- Keeps silicone drips and fingers off the rails and belts inside a machine's bridge.
- Datum: bridge's middle; x along, z up from mid-height, y forward from the columns' front faces.
- Fixed only to the two columns, which span x 450 to 485 on each side. M4 threads at x ± 474, z ± 18.
- Two carriages run behind it: their face is 2 mm behind the columns' front faces. Rubber pads on their inner ends, 10 mm across and at mid-height, come within 1 mm of that plane and pass the middle.
- Their arms come out above and below, from z ± 38.75 outward, and sweep x 10 to 428 on each side.
- The heads pass in front, 16 mm from the columns' front faces.
- No load but its own weight. One per machine: 120 a year.

The carriage arms sweep past nearly all of both long edges; in the middle only 20 mm stay free. I put no stay into that narrow gap, so the cover is a strip that spans 900 mm from four screws.

I make it 76 mm high, which leaves 0.75 mm to the arms, and 970 mm long, flush with the columns' outer faces. It is laser cut from 6 mm aluminium 5052 and anodised. Standing on edge, it does not sag noticeably.

The thickness follows from a push across its face. A 3 mm sheet is too soft: with I = 76 x 3³ / 12 = 171 mm⁴, 10 N in the middle bend it at least 3 mm, and the carriages' pads pass only 1 mm behind. It would fail as a finger cover, as a finger's push would lay it against a moving carriage. 6 mm make I eight times as large, and 10 N bend it about 0.4 mm, as the screws hold its ends flat on the columns. They are M4 x 12, which reach 6 mm into the columns. Toward the heads, 10 mm of room remain. It is still no handhold. An edge folded forward would stiffen it too, but I keep the flat strip because it needs no bend.

The model, in CadQuery:

```python
"""Beam front cover, in the machine's coordinates: x from the bridge's middle, y to the rear with the columns' front faces at 452, z up with the bridge's mid-height at 538."""

import cadquery as cq

SIDES = (-1, 1)  # left and right column
CLEAR = {3: 3.4, 4: 4.5, 5: 5.5, 6: 6.6}
HALF_W = 450
COLUMN_W = 35
COLUMN_Y = (452, 556)
OUTER_X = HALF_W + COLUMN_W
BEAM_Z = 538
X_COVER_H = 76
X_COVER_T = 6  # at 3, a finger's push would bend it onto the carriages' pads
X_COVER_SCREWS = [(s * 474, BEAM_Z + z) for s in SIDES for z in (-18, 18)]


cover = (
    cq.Workplane("XZ", origin=(0, COLUMN_Y[0], BEAM_Z))
    .rect(2 * OUTER_X, X_COVER_H)
    .extrude(X_COVER_T)
    .edges("|Y")
    .fillet(2)
    .faces("<Y")
    .workplane(origin=(0, 0, 0))
    .pushPoints(X_COVER_SCREWS)
    .hole(CLEAR[4])
)

result = cover
```
